A folding toy drone needs blades for its two clockwise rotors, as seen from above. Two blades share each rotor.

- Each turns freely on a 3 mm post, 4.8 mm from the rotor's axis, in a gap 2.3 mm high.
- Stops stand 3.35 mm from the post's axis, on the side toward the rotor's axis.
- The next rotor is of equal size, with its axis 140 mm away. The tips must not meet.
- When folded, a blade lies over the body, whose top is 5 mm below the middle of the gap.
- Lift per blade: 0.17 N at 5,550 rpm, with as little drag as possible, and 0.29 N at 7,150 rpm.
- It will hit walls, furniture and fingers, and should bend, not splinter.
- Low mass matters, as the post carries its pull.
- 800,000 a year.

Blades get hit, so the material comes first: polypropylene bends and recovers where a stiffer plastic would crack. Injection moulding gives every blade the same weight, which keeps a pair in balance.

Low drag calls for a long blade. It reaches 61 mm from the post, a tip radius of 65.8 mm, and passes the next rotor with 8 mm to spare. The chord is 21 mm at its widest and 8.9 mm at the tip. The pitch falls from about 18° to 8°, because the tip moves faster. The leading edge faces clockwise.

The wall is 0.72 mm over the outer blade, about the least that PP fills, with a round nose and a trailing edge of 0.3 mm. Toward the root it grows to 1.8 mm, where pull and bending are greatest.

The eye is 6.6 mm across and 2.1 mm thick, with a 3.2 mm hole, so it swings freely between the plates and past the stops.

The model, in FreeCAD:

```python
"""Blade B. The post's axis is the z axis, the blade points along +x, and the gap reaches from z = 59.2 to 61.5."""

import math
import FreeCAD as App
import Part
from FreeCAD import Vector

PLAY = 0.1
HUB_Z1 = 59.2
KEEPER_Z0 = 61.5
POST_D = 3
EYE_D = 6.6
BLADE_T = 0.72  # just over the least wall that PP fills
BLADE_ROWS = [(0.5, 2.8, 60.35, -2.8, 60.35, 1.8, 0.05), (3.8, 3.4, 60.6, -3.4, 60.1, 1.8, 0.1), (7, 5.6, 62, -5.8, 58.7, 1.2, 0.3),
              (11, 7.6, 62.9, -8.8, 57.4, 0.85, 0.7), (17, 8.6, 63.2, -11.4, 56.6, 0.75, 1.1), (24, 8.7, 63.2, -11.3, 56.9, BLADE_T, 1.1),
              (32, 8.3, 63, -8.8, 58.5, BLADE_T, 0.9), (42, 7.5, 62.7, -6, 59.9, BLADE_T, 0.6), (52, 6.5, 62.4, -4.4, 60.6, BLADE_T, 0.4),
              (61, 5.2, 62.1, -3.6, 60.9, BLADE_T, 0.3)]
BLADE_NOSE, BLADE_TAPER = 0.6, 1.2  # lengths along the chord
BLADE_EDGE, BLADE_SWELL = 0.3, 0.8  # the trailing edge's least thickness, and the most by which the wall is thicker


def disc(d, z0, z1):
    return Part.makeCylinder(d / 2, z1 - z0, Vector(0, 0, z0))


def eased(rows, count):
    """Rows at even steps, on curves that pass through the given ones and never overshoot them."""
    rates = [[(v - u) / (b[0] - a[0]) for u, v in zip(a, b)] for a, b in zip(rows, rows[1:])]
    slopes = [rates[0], *([2 * p * q / (p + q) if p * q > 0 else 0 for p, q in zip(a, b)] for a, b in zip(rates, rates[1:])), rates[-1]]
    out = []
    for i in range(count):
        s = rows[0][0] + (rows[-1][0] - rows[0][0]) * i / (count - 1)
        k = max(j for j in range(len(rates)) if rows[j][0] <= s + 1e-9)
        h = rows[k + 1][0] - rows[k][0]
        t = (s - rows[k][0]) / h
        out.append([(1 + 2 * t) * (1 - t) ** 2 * a + t * (1 - t) ** 2 * h * p + t * t * (3 - 2 * t) * b + t * t * (t - 1) * h * q
                    for a, b, p, q in zip(rows[k], rows[k + 1], slopes[k], slopes[k + 1])])
    return out


def bezier(*poles):
    curve = Part.BezierCurve()
    curve.setPoles(list(poles))
    return curve.toShape()


def spline(points):
    curve = Part.BSplineCurve()
    curve.interpolate(Points=points, Parameters=[0.0, 0.5, 1.0])
    return curve.toShape()


def line(a, b):
    return Part.LineSegment(a, b).toShape()


def blade_section(s, y0, z0, y1, z1, thick, camber):
    """A thin cambered aerofoil: a round nose, an even wall and a taper to the trailing edge, which is fuller at the thick root."""
    chord = y0 - y1
    slant = lambda u: math.hypot(1, (z1 - z0 + 4 * (1 - 2 * u) * camber) / chord)
    at = lambda u, wall: Vector(s, y0 - chord * u, z0 + (z1 - z0) * u + 4 * u * (1 - u) * camber + wall / 2 * slant(u))
    nose, tail, edge = BLADE_NOSE / chord, 1 - BLADE_TAPER / chord, max(BLADE_EDGE, thick - BLADE_SWELL)
    face = lambda side: [bezier(at(0, 0), at(0, side * thick), at(nose, side * thick)),
                         spline([at(u, side * thick) for u in (nose, (nose + tail) / 2, tail)]),
                         line(at(tail, side * thick), at(1, side * edge))]
    return Part.Wire([*face(1), line(at(1, edge), at(1, -edge)), *reversed(face(-1))])


def blade_rows():
    return eased(BLADE_ROWS, 19)


def make_blade_a():
    """For the rotors that turn anticlockwise, seen from above."""
    blade = Part.makeLoft([blade_section(*row) for row in blade_rows()], True, False, False, 8)
    blade = blade.fuse(disc(EYE_D, HUB_Z1 + PLAY, KEEPER_Z0 - PLAY))
    blade = blade.cut(disc(POST_D + 2 * PLAY, HUB_Z1, KEEPER_Z0))
    return blade.removeSplitter()


result = make_blade_a().mirror(Vector(0, 0, 0), Vector(0, 1, 0))
Part.show(result)
```
